This plate closes the back of a small toy robot's torso and carries its folding head. Take x along the torso from the head end of the toy, y across and z out of the back. The torso's rim lies at z 32, from x 19.7 rearward, with outer faces at y ±6.5 and inner faces at ±5.4; another shell begins at x 45.5. A 2 x 8 screw enters the torso at x 38.6. Arms turn under the plate, up to z 31.8, on 2 mm pins at x 22.5, y ±9.7, whose outer ends the plate must steady. The head's neck is 8.4 wide and turns on a 2 mm cross pin at x 22.5, z 35.8. A torsion spring round that pin, 2.85 across its coil, opens the head; folded, the neck lies back over the plate and rises at 25 degrees. Opened, the neck must come to rest on the plate 2.6 below that pin, and a child may push the head with 10 N, 19 from the pin. 300,000 plates are needed each year.

The neck's stop and its hinge pull against each other, so both belong in one piece. An ABS moulding does this with a flat plate, 1.2 thick, whose top at z 33.2 is the stop itself.

- The plate widens to y ±12.5 at the shoulders. Its 2.2 holes steady the arm pins, and it shuts the arms in with 0.2 of room above them.
- Two lugs stand between y 4.4 and 6.5, so the neck has 0.2 on each side. The pin passes freely through the left one and is pressed into the right.
- The neck rests at most 2.8 ahead of the pin. A push of 10 N therefore bears with 10 × 19 / 2.8 = 68 N on the plate's edge and pulls with 68 − 10 = 58 N on the lugs, about 6 MPa in their rings. Ribs run back from the lugs toward the screw.
- A round cradle holds the neck's spring in line until the pin is in.
- Lips inside the torso's walls locate the plate, so one screw is enough.
- A raised seat under that screw thickens the plate to 2.2.

CAD program (FreeCAD, mm):

```python
"""Torso cover."""

import math
import FreeCAD as App
import Part
from FreeCAD import Vector

WALL = 1.2
LEAST_DRAFT = 0.7
PLAY = 0.2  # between pieces that move
KNURL_GRIP = 0.03  # a pressed bore is this much under the pin's diameter; the knurl on the pin's tip stands 0.18 over it
PIN_D = 2
PIN_HOLE, PIN_SEAT = PIN_D + PLAY, PIN_D - KNURL_GRIP
KNUCKLE_R = 2.2
CLEAR_D = 2.3
BOSS_D = 4.2
CHEST_X = 44
SHOULDER_X = 22.5
SHOULDER_Y = 9.7
NECK_X, NECK_Z, NECK_STOWED = 22.5, 35.8, 25
TORSO_X0 = 19.7
TORSO_Y = 6.6
TORSO_Z = 32
YOKE_Y = 12.5
LUG_Y = 4.4
COVER_X1, COVER_SCREW, COVER_SEAT_H = 45, (38.6, 0), 1
NECK_Y0 = 2.2
NECK_Y1 = 4.2
NECK_LUG_Y = 6.5
NECK_SPRING = (0.25, 2.6, 11.5 - NECK_STOWED / 360, 6, 200)


def slope(degrees):
    return math.tan(math.radians(degrees))


def about_u(half):
    """A whole outline from the half on one side of the u axis."""
    return half + [(u, -v, radius) for u, v, radius in reversed(half)]


def outline(corners):
    """The face through these corners, each rounded by its radius."""
    points = [Vector(u, v, 0) for u, v, radius in corners]
    turns = []
    for k, point in enumerate(points):
        radius = corners[k][2]
        a = (point - points[k - 1]).normalize()
        b = (points[(k + 1) % len(points)] - point).normalize()
        half = a.getAngle(b) / 2
        reach = radius * math.tan(half)
        middle = point + (b - a).normalize() * (radius * (1 / math.cos(half) - 1))
        turns.append([point - a * reach, middle, point + b * reach])
    edges = []
    for turn, following in zip(turns, turns[1:] + turns[:1]):
        edges.append(Part.Arc(*turn).toShape())
        edges.append(Part.makeLine(turn[-1], following[0]))
    return Part.Face(Part.Wire(edges))


def block(x0, x1, y0, y1, z0, z1):
    return Part.makeBox(x1 - x0, y1 - y0, z1 - z0, Vector(x0, y0, z0))


def pad(side_view, y0, y1):
    """Extrudes a side view, given as (x, z) points, from y0 to y1."""
    points = [Vector(x, y0, z) for x, z in side_view]
    return Part.Face(Part.makePolygon(points + points[:1])).extrude(Vector(0, y1 - y0, 0))


def rod(centre, d, y0, y1):
    """A round boss, peg or hole along Y."""
    return Part.makeCylinder(d / 2, y1 - y0, Vector(centre[0], y0, centre[1]), Vector(0, 1, 0))


def span(side, a, b):
    """The range a to b on the right (1) or left (-1) side, rising."""
    return sorted((side * a, side * b))


def lug(centre, side_view, ys, z0, z1, radius=KNUCKLE_R):
    """A hinge lug: a knuckle on its web, with both cheeks drafted from z0 to z1."""
    x0, x1 = centre[0] - 20, centre[0] + 20
    sections = []
    for z in (z0, z1):
        inset = (z - z0) * slope(LEAST_DRAFT)
        y0, y1 = ys[0] + inset, ys[1] - inset
        sections.append(Part.makePolygon([Vector(x0, y0, z), Vector(x1, y0, z), Vector(x1, y1, z), Vector(x0, y1, z), Vector(x0, y0, z)]))
    blank = rod(centre, 2 * radius, *ys).fuse(pad(side_view, *ys)).removeSplitter()
    return blank.common(Part.makeLoft(sections, True, True))


def pin_holes(centre, y0, y1):
    """A hinge pin's way through the outer lugs, y0 to y1 each side: it runs in the left one and is pressed into the right."""
    mouth = PIN_HOLE / 2 + 0.3
    return [
        rod(centre, PIN_HOLE, -y1 - 1, 0.1 - y0),
        rod(centre, PIN_SEAT, y0 - 0.1, y1 + 1),
        Part.makeCone(mouth, mouth - 0.35, 0.35, Vector(centre[0], -y1, centre[1]), Vector(0, 1, 0)),
    ]


def coil_radius(spring):
    return (spring[0] + spring[1]) / 2


def cradle(centre, spring, x0, x1, y0, y1, z0, z1):
    """A block with a round bed, which holds a spring's coil in line with the holes until the pin is in."""
    return block(x0, x1, y0, y1, z0, z1).cut(rod(centre, 2 * coil_radius(spring) + 0.25, y0 - 1, y1 + 1))


def stowed(along, out):
    """Side view of a point of the head as it lies folded."""
    point = App.Rotation(Vector(0, 0, 1), NECK_STOWED).multVec(Vector(along, out, 0))
    return NECK_X + point.x, NECK_Z + point.y


top, neck = TORSO_Z + WALL, (NECK_X, NECK_Z)
plate = outline(about_u([(TORSO_X0, YOKE_Y, 2.6), (SHOULDER_X + 3, YOKE_Y, 2.6), (SHOULDER_X + 3, TORSO_Y, 0.8), (COVER_X1, TORSO_Y, 0.6)]))
plate.translate(Vector(0, 0, TORSO_Z))
part = plate.extrude(Vector(0, 0, WALL))

added, holes = [], []
for side in (1, -1):
    web = [(NECK_X - KNUCKLE_R - 0.3, top), (NECK_X - KNUCKLE_R, NECK_Z), (NECK_X + KNUCKLE_R, NECK_Z), (NECK_X + KNUCKLE_R + 0.3, top)]
    added.append(lug(neck, web, span(side, LUG_Y, NECK_LUG_Y), top, 40))
    holes.append(Part.makeCylinder(PIN_HOLE / 2, WALL + 0.2, Vector(SHOULDER_X, side * SHOULDER_Y, TORSO_Z - 0.1)))
    added.append(block(SHOULDER_X + 4, CHEST_X - 2, *span(side, TORSO_Y - WALL - 1.1, TORSO_Y - WALL - 0.1), TORSO_Z - 1, TORSO_Z))  # lips inside the torso
    rib = [(NECK_X + 1.5, top), (NECK_X + 1.5, top + 2.2), (COVER_SCREW[0] + 3, top + 0.6), (COVER_SCREW[0] + 3, top)]
    added.append(pad(rib, *span(side, TORSO_Y - 0.3 - WALL, TORSO_Y - 0.3)))  # ribs behind the lugs
holes += pin_holes(neck, LUG_Y, NECK_LUG_Y)
added.append(cradle(neck, NECK_SPRING, NECK_X - 2, NECK_X + 2, -1.2, 1.2, top, NECK_Z - 0.7))
added.append(block(NECK_X + 4, NECK_X + NECK_SPRING[3] + 0.5, -NECK_Y0 + 0.1, NECK_Y0 - 0.1, top, NECK_Z - coil_radius(NECK_SPRING)))  # seat of the spring's leg
near, far = stowed(7.6, -KNUCKLE_R), stowed(8.9, -KNUCKLE_R)
added.append(pad([(near[0] - 0.1, top), near, far, (far[0] + 0.1, top)], -NECK_Y1, NECK_Y1))  # the stowed neck rests on it
seat_r = (BOSS_D + 0.4) / 2
added.append(Part.makeCone(seat_r, seat_r - COVER_SEAT_H * slope(5), COVER_SEAT_H, Vector(*COVER_SCREW, top)))
holes.append(Part.makeCylinder(CLEAR_D / 2, WALL + COVER_SEAT_H + 0.2, Vector(*COVER_SCREW, TORSO_Z - 0.1)))

part = part.multiFuse(added).removeSplitter()
for hole in holes:
    part = part.cut(hole)

result = part.removeSplitter()
Part.show(result)
```
